A portable welding inverter of 10 kg stands on rubber feet on top of a machine column. It must not be pushed off, yet, once its cables are disconnected, must lift straight out for repair without tools. Six identical stops do this: two on each long side, one at each end.

Measure from the column's 5 mm top plate. The inverter's case begins 12 mm up, on its feet. The plate has an M6 thread for each stop. On the long sides the threads lie 21.5 mm outside the case. At the ends there is no room outside, so they lie beneath the case, at the back 17.5 mm inside its edge. The front leans outward as it rises: its thread lies 13 mm inside the lower edge, and 17.4 mm inside the face at 30 mm above the plate. Leave about 0.5 mm between stop and case. Allow for a sideways push of 100 N on one stop. That makes 360 stops a year.

One angle can serve all six places if it works from either face. It is laser cut from 3 mm S235, bent once and zinc plated; at 360 a year a single simple part is worth having.

The hole is 21 mm from the upright's outer face and 18 mm from its inner one. On the long sides the outer face meets the case, and at the ends the inner face does, with the foot turned underneath. On the long sides and at the back this leaves 0.5 mm. The front leans, so there the gap is 0.6 mm at the upright's top edge and 5 mm at the case's lower edge. The foot and a low M6 button head are about 6 mm high, so they fit in the 12 mm under the case.

The upright is 30 mm high and overlaps the case by 18 mm. It is 30 mm wide. A push of 100 N at its top edge gives 100 x 27 / 45 = 60 MPa at the bend. The foot is 32 mm long, which leaves 7.7 mm of metal beyond the 6.6 mm hole.

The model, in CadQuery:

```python
"""Inverter stop."""

import cadquery as cq

CLEAR = {3: 3.4, 4: 4.5, 5: 5.5, 6: 6.6, 8: 9, 10: 11}  # ISO 273 medium
STOP_T = 3
STOP_R = STOP_T  # inside bend radius
STOP_W = 30
STOP_H = 30
STOP_FOOT = 32
STOP_SCREW = 21

bend = STOP_R + STOP_T

stop = (
    cq.Workplane("XZ")
    .moveTo(0, STOP_H)
    .lineTo(0, bend)
    .tangentArcPoint((bend, 0), relative=False)
    .lineTo(STOP_FOOT, 0)
    .lineTo(STOP_FOOT, STOP_T)
    .lineTo(bend, STOP_T)
    .tangentArcPoint((STOP_T, bend), relative=False)
    .lineTo(STOP_T, STOP_H)
    .close()
    .extrude(STOP_W / 2, both=True)
)

screw = cq.Workplane("XY").moveTo(STOP_SCREW, 0).circle(CLEAR[6] / 2).extrude(STOP_T)

result = stop.cut(screw)
```
